Under the frame of a floating inspection raft, a sonar hangs on four swinging links. This block carries the links' upper ends.

Datum: the underside of the frame rails, on the centreline, midway between the link pivots; x points forward.

- Rails: two 20 mm square tubes running fore and aft, 36 mm between their inner faces. The block must not twist or slide sideways on them.
- Four M6 screws come down from a matching block above the rails, at x = -3.5 and 22.5, y = ±11. Their tips reach 4.5 mm below the datum. The upper block fills the top 6 mm between the rails.
- Links: two on each side, against faces 45 mm apart. Pivots at x = ±37.5, 35 mm below the datum. Their M6 screws enter 9.4 mm.
- Load: about 1 kg of sonar, cradle and links, set by hand.
- Splashed with sewage. 40 a year.

One solid block can hold all the threads in fixed relation, so I mill it from 6061-T6 and powder coat it. At 40 a year no casting pattern is worth having.

The body is 95 x 45 x 43 mm. Its 45 mm width gives the link faces directly. Its length leaves 10 mm beyond each pivot, and its depth leaves 8 mm below them.

A tongue 35.6 wide and 6 high rises between the rails. With 0.2 mm a side it squares the block to the frame, and it ends 8 mm short of the upper block, so the screws pull on the rails and not on metal meeting metal. The tongue also lengthens the clamp threads: the screws engage from its top down to their tips, 10.5 mm in M6.

The pivot threads are 13 mm deep and blind, so they don't meet in the middle. Left solid, the block weighs about 0.55 kg; for so light a load that is generous, but it needs no pocketing.

The part in CadQuery (millimetres):

```python
"""Hanger block."""

import cadquery as cq

PITCH = {1.6: 0.35, 2: 0.4, 2.5: 0.45, 3: 0.5, 4: 0.7, 5: 0.8, 6: 1, 8: 1.25}


def four(x, y, cx=0, cy=0): return [(cx + a * x, cy + b * y) for a in (-1, 1) for b in (-1, 1)]


TUBE = 20
RAIL_Y = 28
BLOCK_L, BLOCK_W, LINKS_APART = 95, 45, 75
MAST_X, HANGER_X = 114.5, 95.5
HANGER_H = 43
HANGER_PIVOT = 35
TONGUE_W, TONGUE_H = 2 * RAIL_Y - TUBE - 0.4, 6  # lies between the rails
CLAMP_X, CLAMP_SPOT = (MAST_X + HANGER_X) / 2, (13, 11)
SHOULDER_THREAD = 11


def drill(face, spots, d, depth):
    """Tapped holes, entered from a workplane whose normal points out of the piece. A blind thread has two pitches of core hole under it, and the drill's point."""
    r, core = d / 2, (d - PITCH[d]) / 2
    end = -depth - 2 * PITCH[d]
    tool = (
        cq.Workplane("XZ")
        .polyline([(0, end - 0.6 * core), (core, end), (core, -depth), (r, -depth), (r, 0), (0, 0)])
        .close()
        .revolve(360, (0, 0), (0, 1))
        .val()
    )
    return face.pushPoints(spots).eachpoint(lambda loc: tool.moved(loc), useLocalCoordinates=True)


block = (
    cq.Workplane("XY")
    .box(BLOCK_L, BLOCK_W, HANGER_H, centered=(True, True, False))
    .translate((0, 0, -HANGER_H))
    .union(cq.Workplane("XY").box(BLOCK_L, TONGUE_W, TONGUE_H, centered=(True, True, False)))
)

# clamp screws
clamp_screws = drill(
    cq.Workplane("XY", origin=(0, 0, TONGUE_H)), four(*CLAMP_SPOT, CLAMP_X - HANGER_X), 6, 13
)

# pivots, right and left
pivots = drill(
    cq.Workplane("XZ", origin=(0, -BLOCK_W / 2, 0)),
    [(-LINKS_APART / 2, -HANGER_PIVOT), (LINKS_APART / 2, -HANGER_PIVOT)],
    6,
    SHOULDER_THREAD + 2,
)

result = block.cut(clamp_screws).cut(pivots).cut(pivots.rotate((0, 0, 0), (0, 0, 1), 180))
```
